- Proximity contact of a type 2 vehicle inlet. The connector's sprung sleeve slides over its 3 mm nose. It carries a signal only, at most 2 A at 30 V.
- Datum: the housing shoulder that stops the pin's collar. The nose passes a 3.3 mm hole there and ends 28 mm in front.
- Behind the shoulder the housing's bore is 6.7 mm, widening to 6.9 mm at 10 mm back. A silicone O-ring, 4.5 mm inside with 1.5 mm cord, must seal the pin in it.
- A retainer tube, 6.3 mm outside and 4.2 mm inside, bears on the collar 6.9 mm behind the shoulder and runs on to 26 mm.
- The installer crimps on a 0.5 to 1 mm² wire, then fits the pin from behind.
- A crooked connector can push it straight back with 100 N.
- Outdoors, -30 to +50 °C; 10,000 matings.
- 10,000 pins a year.

A signal of 2 A through a 3 mm nose is only 0.3 A/mm² (2 / 7.1 mm²), so copper would gain little. The pin is turned from free-cutting brass bar and silver-plated to keep contact resistance low outdoors; wear over 10,000 matings is to be tested.

The collar is 6.5 mm across and 6.9 mm long, which fills the space between shoulder and tube. A 100 N push puts 14 MPa in the nose (100 / 7.1 mm²) and 7 MPa under the tube (100 / 13.5 mm²).

The O-ring groove has a 4.6 mm root. That leaves the 1.5 mm cord a gap of 1.08 mm, a squeeze of 28%. 

The crimp barrel is 3.2 mm outside, 0.5 mm clear of the tube. Its 1.6 mm bore is blind, so no water can pass the O-ring through the pin. A 1 mm sight hole shows that the wire is home. Free-cutting brass takes little cold forming, so as turned the barrel's 0.8 mm wall is apt to crack in the crimp, so the barrel is annealed after turning, before the pin is silver-plated. Only the barrel is heated, by induction, so that the nose stays hard for its matings. A 0.8 mm chamfer on the nose leads the connector's sleeve on.

The model, in CadQuery:

```python
"""PP pin. Its crimp barrel alone is annealed after turning, before the pin is silver-plated."""

import cadquery as cq

FACE_Z = 6
PIN_SETBACK = 4
WELL_Z = 38
PILOT_PIN = dict(nose=3, collar=6.5, root=4.6, cord=1.5, barrel=3.2, bore=1.6, length=8)  # 0.5 to 1 mm2
PIN_COLLAR_L, GLAND_RATIO, PIN_EDGE, PIN_POINT, BARREL_FLOOR, SIGHT_Z, SIGHT_D = 6.9, 1.4, 0.3, 0.8, 2, 10.5, 1
NOSE_L = WELL_Z - FACE_Z - PIN_SETBACK
DRILL_POINT = 0.18


def level(z):
    return cq.Workplane("XY", origin=(0, 0, z))


def contact_pin(reach, nose, collar, root, cord, barrel, bore, length):
    """Nose, collar with its O-ring groove, and crimp barrel with a sight hole. The collar's front is z = 0."""
    pin = (
        level(0).circle(collar / 2).extrude(PIN_COLLAR_L)
        .edges("%CIRCLE").chamfer(PIN_EDGE)
        .union(level(0).circle(barrel / 2).extrude(PIN_COLLAR_L + length))
        .faces(">Z").edges().chamfer(PIN_EDGE)
        .union(level(-reach).circle(nose / 2).extrude(reach))
        .faces("<Z").edges().chamfer(PIN_POINT)
    )
    gland = GLAND_RATIO * cord
    groove = (
        level((PIN_COLLAR_L - gland) / 2)
        .circle(root / 2 + cord).circle(root / 2)
        .extrude(gland)
    )
    floor = PIN_COLLAR_L + BARREL_FLOOR
    drilling = (
        cq.Workplane("XZ", origin=(0, 0, floor))
        .polyline([(0, -DRILL_POINT * bore), (bore / 2, 0), (bore / 2, length), (0, length)])
        .close()
        .revolve(360, (0, 0), (0, 1))
    )
    sight = cq.Workplane("YZ", origin=(0, 0, SIGHT_Z)).circle(SIGHT_D / 2).extrude(barrel)
    return pin.cut(groove).cut(drilling).cut(sight)


result = contact_pin(NOSE_L, **PILOT_PIN)
```
